The operator of a welding cell parks a 0.67 kg tablet at the table's side and picks it up many times a day, often in gloves. The holder is screwed to a ball mount with two M4 threads 70 mm apart, side by side, and leans back 8°. Take the point midway between those threads as datum. The tablet is 255 mm wide, 168 mm high and 12 mm thick, and its lower edge should rest 97 mm below the datum. A camera ring on its back begins 102 mm to one side of the middle and 42 mm above the datum and must stay free, and so must the switch at one side edge. Fifty a year are needed, for a place with dust and stray spatter.

The tablet only has to stand in something and lean on it, so a folded sheet with a bottom ledge and a short front lip is enough. A clip or latch would slow a gloved hand.

It is laser cut from 3 mm DC01, folded twice and powder coated. The thickness comes from the screws: their countersinks are 2.4 mm deep and would break through 2 mm sheet. Sunk heads keep the tablet's back from being scratched.

The sheet is 200 mm wide, so its edge is 100 mm from the middle, 2 mm short of the camera ring, and both side edges of the tablet stay free. The back reaches 35 mm above the datum; the tablet's weight acts 13 mm below it, well within the support.

The camera ring sets that height. With a back that reached 50 mm, the ring would be free only while the tablet stands within 2 mm of the middle: nothing stops it sideways, and a gloved hand would often set it down with the ring on the sheet. At 35 mm the back passes 7 mm below the ring wherever the tablet stands, and still supports it well above its centre of gravity.

Between back and lip there are 22 mm for a 12 mm tablet, so it drops in without aiming. The lip covers 20 mm of the screen side. Tumbling rounds the edges that hands touch.

The part in CadQuery (millimetres):

```python
"""Pendant cradle. Its x runs down the tablet's back."""

import cadquery as cq

CLEARANCE = {2: 2.4, 2.5: 2.9, 3: 3.4, 4: 4.5, 5: 5.5, 6: 6.6, 8: 9, 10: 11}
SUNK_HEAD = 2.24
MOUNT_SCREWS = (26, 70)
CRADLE_W, CRADLE_T, CRADLE_R, CRADLE_UP, CRADLE_DOWN, CRADLE_LIP, CRADLE_GAP = 200, 3, 3, 35, 97, 20, 22  # the back ends 7 below the tablet's camera ring
HEAD_SINK = 0.15

low, lip = CRADLE_DOWN + CRADLE_T, CRADLE_GAP + 2 * CRADLE_T
cradle = (
    cq.Workplane("XZ")
    .polyline([
        (-CRADLE_UP, 0),
        (low, 0),
        (low, lip),
        (CRADLE_DOWN - CRADLE_LIP, lip),
        (CRADLE_DOWN - CRADLE_LIP, lip - CRADLE_T),
        (CRADLE_DOWN, lip - CRADLE_T),
        (CRADLE_DOWN, CRADLE_T),
        (-CRADLE_UP, CRADLE_T),
    ])
    .close()
    .extrude(CRADLE_W / 2, both=True)
)

# bends, outside and inside
cradle = cradle.edges("|Y").edges(">X").fillet(CRADLE_R + CRADLE_T)
cradle = (
    cradle.edges("|Y")
    .edges(cq.selectors.BoxSelector((CRADLE_DOWN - 1, -1, CRADLE_T - 1), (CRADLE_DOWN + 1, 1, lip - CRADLE_T + 1)))
    .fillet(CRADLE_R)
)

# countersunk mounting screws
cradle = (
    cradle.copyWorkplane(cq.Workplane("XY", origin=(0, 0, CRADLE_T)))
    .pushPoints([(0, j * MOUNT_SCREWS[1] / 2) for j in (-1, 1)])
    .cskHole(CLEARANCE[4], SUNK_HEAD * 4 + 2 * HEAD_SINK, 90)
)

result = cradle
```
